- Insulates the rear end of one stator tooth from its coil, and carries the wires that link the coils. 240,000 a year.
- Datum: the stack's end face, heights away from the iron, radii from the motor's axis.
- Tooth: 11 mm wide, from 41.5 to 53 mm radius. The rotor turns inside 39.25 mm.
- The yoke has a 2.1 mm hole, open to the end face, at 55.5 mm radius on the tooth's centre line.
- Slot linings stand 3 mm out of the stack on both sides of the tooth and must lap this part.
- Coil: 65 turns of 0.71 mm wire under tension; the end turns build up 5.5 mm. A needle needs a 2.8 mm lane between neighbouring teeth.
- Link wires of 0.9 mm run round at 55.5 mm radius, in three layers from 11 to 14.4 mm high.
- The winding reaches about 100 °C.

The wire pulls inward on the tooth's edge and pushes outward at both ends of the coil. That calls for a saddle between two cheeks. It is moulded in PBT-GF30 V0, which stays stiff at winding heat and resists flame.

The saddle is 4 mm high with edges of 1 mm radius for the wire. It is no wider than the 11 mm tooth, so the slot linings can lap its sides. Its underside is hollow, which keeps the sides and the roof near 1.4 mm; the end walls, under the cheeks, are 2.2 mm. With 5.5 mm of copper on it the coil ends at 9.5 mm, and the cheeks stand 10 mm high to hold the last layer. The inner cheek starts at 40 mm radius, clear of the rotor, and its sides keep out of the needle's lane.

A 2 mm stud, 2.5 mm long, drops into the yoke's hole with 0.1 mm of play. It places the part but doesn't grip, so the winding fixture must hold the part on the stack until the wire traps it. A post, 3 mm wide, rises from the outer cheek to 16 mm, above the highest link.

The part in CadQuery (millimetres):

```python
"""Rear insulator. With a post that the links and leads are laced to."""

from math import cos, radians, sin, sqrt, tan
import cadquery as cq

PLASTIC_R = 0.3
PLASTIC_DRAFT = 0.5
TEETH = 12
HALF_PITCH = 180 / TEETH
TOOTH_W = 11
SHOE = 41.5
YOKE = 53
LANE = 2.8  # slot opening and the way between two coils, for a needle of 2.2
CHEEK_T, CHEEK_H, CHEEK_R, INNER_CHEEK, OUTER_CHEEK_W = 1.5, 10, 3, 40, 26
SADDLE_H, SADDLE_R, SADDLE_WALL, POST_W, POST_H = 4, 1, 1.4, 3, 16
STUD_R = 55.5
STUD_D = 2
STUD_L = 2.5
STUD_FOOT = 4


def polar(r, angle):
    return r * cos(radians(angle)), r * sin(radians(angle))


def turned(corners, angle):
    """Corners (x, y), turned about the origin."""
    c, s = polar(1, angle)
    return [(x * c - y * s, x * s + y * c) for x, y in corners]


def mirrored(corners):
    """The corners' images across the x axis, in the order that closes an outline."""
    return [(x, -y) for x, y in corners[::-1]]


def lean(height, angle):
    return height * tan(radians(angle))


def insulator():
    """The end of the tooth on +x: a hollow saddle between two cheeks. It keeps within the iron's outline, so that the liners lap its sides."""
    c, s = polar(1, HALF_PITCH)
    flank = TOOTH_W / 2
    back = flank - SADDLE_WALL
    tip = sqrt(INNER_CHEEK**2 - (LANE / 2) ** 2)
    wing = [((SHOE - back * s) / c, back), *turned([(SHOE, -LANE / 2), (tip, -LANE / 2)], HALF_PITCH)]
    outer_cheek = (
        cq.Workplane("XY", origin=(YOKE + CHEEK_T / 2, 0, 0))
        .rect(CHEEK_T, OUTER_CHEEK_W)
        .extrude(CHEEK_H, taper=PLASTIC_DRAFT)
        .faces(">Z")
        .edges("|X")
        .fillet(CHEEK_R)
    )
    inner_cheek = (
        cq.Workplane("XY")
        .polyline([*mirrored(wing), *wing])
        .threePointArc((INNER_CHEEK, 0), mirrored(wing)[0])
        .close()
        .extrude(CHEEK_H, taper=PLASTIC_DRAFT)
    )
    top = flank - lean(SADDLE_H, PLASTIC_DRAFT)
    saddle = (
        cq.Workplane("YZ", origin=(SHOE - 1, 0, 0))
        .polyline([(-flank, 0), (flank, 0), (top, SADDLE_H), (-top, SADDLE_H)])
        .close()
        .extrude(YOKE + CHEEK_T / 2 - SHOE + 1)
        .edges(">Z and |X")
        .fillet(SADDLE_R)
    )
    foot = (
        cq.Workplane("XY", origin=(STUD_R, 0, 0))
        .circle(STUD_FOOT / 2)
        .extrude(CHEEK_T, taper=2 * PLASTIC_DRAFT)
    )
    # The sharp inside corners: saddle to each cheek, and stud foot to outer cheek
    inside_corners = (
        cq.selectors.BoxSelector((SHOE - 0.5, -flank - 0.5, 0.5), (SHOE + 0.5, flank + 0.5, SADDLE_H + 0.5))
        + cq.selectors.BoxSelector((YOKE - 0.5, -flank - 0.5, 0.5), (YOKE + 0.5, flank + 0.5, SADDLE_H + 0.5))
        + cq.selectors.BoxSelector(
            (YOKE + CHEEK_T - 0.3, -STUD_FOOT / 2, 0.5), (YOKE + CHEEK_T + 0.3, STUD_FOOT / 2, CHEEK_T + 0.1)
        )
    )
    body = outer_cheek.union(inner_cheek).union(saddle).union(foot).edges(inside_corners).fillet(PLASTIC_R)
    hollow = (
        cq.Workplane("XY", origin=((SHOE + YOKE) / 2, 0, 0))
        .placeSketch(cq.Sketch().rect(YOKE - SHOE - SADDLE_WALL, 2 * back).vertices().fillet(SADDLE_R))
        .extrude(SADDLE_H - SADDLE_WALL, taper=2 * PLASTIC_DRAFT)
        .faces(">Z")
        .edges()
        .fillet(PLASTIC_R)
    )
    stud_end = STUD_D / 2 - lean(STUD_L, PLASTIC_DRAFT)
    stud = (
        cq.Workplane("XZ", origin=(STUD_R, 0, 0))
        .polyline(
            [
                (0, 0),
                (STUD_D / 2, 0),
                (stud_end + lean(PLASTIC_R, PLASTIC_DRAFT), PLASTIC_R - STUD_L),
                (stud_end - PLASTIC_R, -STUD_L),
                (0, -STUD_L),
            ]
        )
        .close()
        .revolve(360, (0, 0, 0), (0, 1, 0))
    )
    return body.cut(hollow).union(stud)


post = (
    cq.Workplane("XY", origin=(YOKE + CHEEK_T / 2, 0, CHEEK_H))
    .rect(CHEEK_T - 2 * lean(CHEEK_H, PLASTIC_DRAFT), POST_W)
    .extrude(POST_H - CHEEK_H, taper=PLASTIC_DRAFT)
)

result = insulator().union(post)
```
